The tilting probe of a sun tracker is driven by a worm through this wheel, keyed to a 25 mm shaft. Distances run outward from the face of the shaft's bearing, against which the wheel is clamped by an M25 lock nut at 22. The bearing's inner ring is 30.4 across at that face. A circlip lies round it, 1.75 thick, with lugs that reach in to 32.7, and the bearing's housing ends at 4, with a bore of 42. A 4 mm key stands 1.5 proud of the shaft from 9 to 19. The steel worm is single-start, right-handed, module 1, 16 in pitch diameter, with a 20° pressure angle, and its axis passes 48 from the shaft's, at 16. The wheel turns at 10°/s with 3 N m, 6 at peak, and must hold 18.8 when the probe is pushed. Backlash 0.04 mm; greased, under a cover; 40 a year.

With the worm at 48, the pitch circle is 80, hence 80 teeth. The wheel is phosphor bronze, turned, broached and gashed, then finished with a hob shaped like the worm and fed straight in. The flanks so wrap the worm over the middle 4 of the 8 mm face.

The circlip decides the hub. Its lugs leave 32.7, so the first 5 mm is a nose 31 across, which bears on the inner ring and clears the lugs by 0.8. Past the housing the hub grows to 35. In the nose, where the key doesn't reach, the keyway leaves 1.2 of wall, and 1.06 at its corners.

A push loads one tooth with 18.8/0.040 = 470 N, about 140 MPa at a root 2.4 thick. Eight 16 mm holes lighten the web and leave 3 mm of rim under the teeth.

CAD program (FreeCAD, mm):

```python
"""Elevation wheel. The middle of its teeth is z = 0, and z runs outward; the bearing's face lies at z = -16."""

import math
import FreeCAD as App
import Part
from FreeCAD import Vector

LEAD = 0.5  # lead-in chamfer
KEY_W = 4
KEYWAY_DEEP = 1.8
WORM_MODULE, WORM_D, PRESSURE_ANGLE, BACKLASH = 1, 16, 20, 0.04  # the backlash is set at the wheel's tightest place
EL_TEETH = 80
WHEEL_FACE = 8
THROAT_DEEP = 0.2
WRAP_W = 4  # over this much of the face a hob that is fed in radially makes the flanks wrap the worm; their ends and the root stay as gashed
EL_HUB_D, EL_HUB_H, EL_NOSE_D, EL_NOSE_H, EL_WHEEL_HOLES = 35, 22, 31, 5, (27.5, 16, 8)
BRACKET_BACK = 22
LEAD_ANGLE = math.degrees(math.asin(WORM_MODULE / WORM_D))
WORM_PITCH = math.pi * WORM_MODULE / math.cos(math.radians(LEAD_ANGLE))
THROAT_R = WORM_D / 2 - WORM_MODULE
ARM_PAD = 67
EL_BEARING = (25, 42, 9)
TRUNNION_SHOULDER = 14
HEAD_W = 100


def polar(radius, angle):
    return Vector(radius * math.cos(math.radians(angle)), radius * math.sin(math.radians(angle)), 0)


def circle_of(radius, count, first=0):
    return [polar(radius, first + k * 360 / count) for k in range(count)]


def half_section(*corners):
    """The face of a turned piece from corners (diameter, z); a third number chamfers that corner."""
    points = []
    for before, (d, z, *edge), after in zip(corners[-1:] + corners[:-1], corners, corners[1:] + corners[:1]):
        here = Vector(d / 2, 0, z)
        if edge:
            for other in (before, after):
                along = Vector(other[0] / 2, 0, other[1]) - here
                along.normalize()
                points.append(here + along * edge[0])
        else:
            points.append(here)
    return Part.Face(Part.makePolygon(points + points[:1]))


def tooth_ring(teeth, lower, upper):
    """A wheel's outline from the two flanks of its gap on +x, each as three points (radius, angle) from root to tip."""
    step, edges = 360 / teeth, []
    for k in range(teeth):
        rising, falling, following = ([polar(r, angle + n * step) for r, angle in flank] for flank, n in ((upper, k), (lower, k + 1), (upper, k + 1)))
        edges += [
            Part.Arc(*rising).toShape(),
            Part.LineSegment(rising[2], falling[2]).toShape(),
            Part.Arc(*falling[::-1]).toShape(),
            Part.LineSegment(falling[0], following[0]).toShape(),
        ]
    return Part.Wire(edges)


def keyway(bore, low, high):
    return Part.makeBox(bore / 2 + KEYWAY_DEEP, KEY_W, high - low, Vector(0, -KEY_W / 2, low))


FLANK_SLOPE = math.tan(math.radians(PRESSURE_ANGLE))


def wheel_rim(teeth):
    return WORM_MODULE * (teeth + 2) + 2 * THROAT_DEEP


def wheel_section(teeth, z):
    """A worm wheel's outline at z from its middle: what the worm's thread leaves there as the two roll together, so that they touch along a line."""
    centres, rise, wrap = (WORM_MODULE * teeth + WORM_D) / 2, WORM_PITCH / 2 / math.pi, max(-WRAP_W / 2, min(z, WRAP_W / 2))
    pitch_r, root, tip = teeth * rise, WORM_MODULE * (teeth / 2 - 1.25), wheel_rim(teeth) / 2

    def flank(way, radius):
        ahead = 0  # of the pitch point, along the worm
        for _ in range(8):
            y = centres - math.sqrt(radius**2 - ahead**2)
            r = math.hypot(y, wrap)
            ahead = (y - centres + pitch_r) / (way * FLANK_SLOPE * y / r + rise * wrap / r**2)
        on_worm = way * (WORM_PITCH / 4 + BACKLASH / 2 - (r - WORM_D / 2) * FLANK_SLOPE) + rise * (math.atan2(wrap, y) + 2 * (z - wrap) / WORM_D)
        return radius, math.degrees(math.asin(ahead / radius) + (on_worm - ahead) / pitch_r)

    ring = tooth_ring(teeth, *[[flank(way, radius) for radius in (root, (root + tip) / 2, tip)] for way in (-1, 1)])
    return ring.translated(Vector(0, 0, z))


EL_HUB_LOW = HEAD_W / 2 + TRUNNION_SHOULDER + EL_BEARING[2] - ARM_PAD - BRACKET_BACK  # from the middle of the teeth


def elevation_wheel_hub():
    bore, low, high = EL_BEARING[0], EL_HUB_LOW, EL_HUB_LOW + EL_HUB_H
    section = half_section((bore, low, 0.3), (EL_NOSE_D, low), (EL_NOSE_D, low + EL_NOSE_H), (EL_HUB_D, low + EL_NOSE_H, LEAD),
                           (EL_HUB_D, high, LEAD), (bore, high))
    return section.revolve(Vector(0, 0, 0), Vector(0, 0, 1), 360).cut(keyway(bore, low, high))


teeth = EL_TEETH
bore = EL_BEARING[0]
holes = EL_WHEEL_HOLES

# the toothed disc; its inner edge lies within the wall of the hub
inner_r = (bore + EL_HUB_D) / 4
below = Vector(0, 0, -WHEEL_FACE)
rim = Part.makeLoft([wheel_section(teeth, k * WHEEL_FACE / 8) for k in range(-4, 5)], True, False, False, 8)
rim = rim.cut(Part.makeCylinder(inner_r, 2 * WHEEL_FACE, below))
rim = rim.cut(Part.makeTorus((WORM_MODULE * teeth + WORM_D) / 2, THROAT_R))
for place in circle_of(holes[0], holes[2], 180 / holes[2]):
    rim = rim.cut(Part.makeCylinder(holes[1] / 2, 2 * WHEEL_FACE, place + below))

result = elevation_wheel_hub().fuse(rim)
Part.show(result)
```
